The 16 mm rods of a football table slide in plastic bearings, which are put through a 15 mm side panel from within and must be drawn tight from outside. The bearing's end stands 8 mm out of a 24 mm hole and carries two turns of a moulded right-hand thread that begins at the panel: 22.6 mm outside, 20 mm at the root, 3 mm pitch, 60° flanks. A keyway beside the hole reaches 13.8 mm from its centre and should be hidden. The next bearing is 145 mm away. Rods strike the bearing from the inside, which presses it onto the panel, so this piece bears only its own tightening by hand. It is seen by the players, indoors; 160,000 a year.

At 160,000 a year the nut should fall from a plain two-part mould. An ordinary internal thread needs a core that unscrews. I give the nut a single ridge of 0.9 turn, so that a pin from each half can meet along its crest and draw out straight. The load is only hand tightening, for which less than one turn is enough.

The material is acetal, which is tough and turns easily on a plastic thread. The ridge overlaps the bearing's thread by 1.1 mm in radius, with 0.2 mm of play.

The flange is 55 mm across. It covers the keyway and spreads the pressure on the faced board, and it gives the fingers a rim to turn. It is domed from 2.6 mm at the rim to 3.6 mm at the hub. The hub is 27 mm across with a 2 mm wall, and 8 mm high, so it ends level with the bearing.

The part in FreeCAD (millimetres):

```python
"""Bearing nut."""

import math
import FreeCAD as App
import Part
from FreeCAD import Vector

FLANGE_D = 55
FLANGE_RIM = 2.6
FLANGE_T = 3.6
HUB_D = 27
HUB_H = 8
THREAD_D, THREAD_ROOT, THREAD_PITCH, THREAD_CREST, THREAD_PLAY = 22.6, 20, 3, 0.6, 0.2  # a moulded 60 degree thread
NUT_THREAD_Z, NUT_THREAD_TURN = 1.4, 0.9  # less than one turn, so that the nut needs no unscrewing core


def flange(bore, height):
    """The domed disc and hub that a bearing and its nut show; it lies on the panel at z = 0."""
    r, hub = FLANGE_D / 2, HUB_D / 2
    dome, fillet = 140, 1.2
    foot = Vector(hub + 1, 0, FLANGE_T)
    top = Vector(hub, 0, height)
    rim = Vector(r, 0, FLANGE_RIM)

    # the dome's arc runs from the rim to the hub's foot, its centre far below
    chord = foot - rim
    up = Vector(chord.z, 0, -chord.x).normalize()
    centre = (rim + foot) * 0.5 - up * math.sqrt(dome**2 - (chord.Length / 2) ** 2)

    # the hub's side and its outward normal
    side = (top - foot).normalize()
    out = Vector(side.z, 0, -side.x)

    # fillet centres: the hub's top corner, the hub's foot and the rim's top corner
    start = foot - out * fillet
    top_c = start + side * ((height - fillet - start.z) / side.z)
    start = foot + out * fillet
    w = start - centre
    along = w.dot(side)
    foot_c = start + side * (math.sqrt(along**2 - w.dot(w) + (dome + fillet) ** 2) - along)
    x = r - fillet
    rim_c = Vector(x, 0, centre.z + math.sqrt((dome - fillet) ** 2 - (x - centre.x) ** 2))

    # where the fillets meet their neighbours
    foot_dome = centre + (foot_c - centre) * (dome / (dome + fillet))
    foot_side = foot_c - out * fillet
    top_side = top_c + out * fillet
    top_flat = Vector(top_c.x, 0, height)
    rim_side = Vector(r, 0, rim_c.z)
    rim_dome = centre + (rim_c - centre) * (dome / (dome - fillet))

    def rounded(a, middle, corner, b):
        return Part.Arc(a, middle + (corner - middle).normalize() * fillet, b)

    outline = [
        rounded(foot_dome, foot_c, foot, foot_side),
        Part.LineSegment(foot_side, top_side),
        rounded(top_side, top_c, top, top_flat),
        Part.LineSegment(top_flat, Vector(bore, 0, height)),
        Part.LineSegment(Vector(bore, 0, height), Vector(bore, 0, 0)),
        Part.LineSegment(Vector(bore, 0, 0), Vector(r, 0, 0)),
        Part.LineSegment(Vector(r, 0, 0), rim_side),
        rounded(rim_side, rim_c, rim, rim_dome),
        Part.Arc(rim_dome, centre + up * dome, foot_dome),
    ]
    section = Part.Face(Part.Wire([curve.toShape() for curve in outline]))
    return section.revolve(Vector(0, 0, 0), Vector(0, 0, 1), 360)


def helical(section, z, turns):
    """The (radius, height) corners of a section, swept right-handed about z from +x at that height."""
    path = Part.makeHelix(THREAD_PITCH, turns * THREAD_PITCH, THREAD_ROOT / 2)
    profile = Part.makePolygon([Vector(x, 0, h) for x, h in section + section[:1]])
    thread = Part.Wire(path.Edges).makePipeShell([profile], True, True)
    return thread.translated(Vector(0, 0, z))


def thread_width(depth):
    return THREAD_CREST + 2 * depth * math.tan(math.radians(30))


def ridge(crest, root):
    """The section of a thread, from its crest's radius into the wall."""
    wide = thread_width(abs(root - crest)) / 2
    return [(crest, -THREAD_CREST / 2), (crest, THREAD_CREST / 2), (root, wide), (root, -wide)]


NUT_BORE, NUT_CREST = THREAD_D / 2 + THREAD_PLAY, THREAD_ROOT / 2 + THREAD_PLAY

nut = flange(NUT_BORE, HUB_H).fuse(
    helical(ridge(NUT_CREST, NUT_BORE + 0.1), NUT_THREAD_Z, NUT_THREAD_TURN)
).removeSplitter()

result = nut
Part.show(result)
```
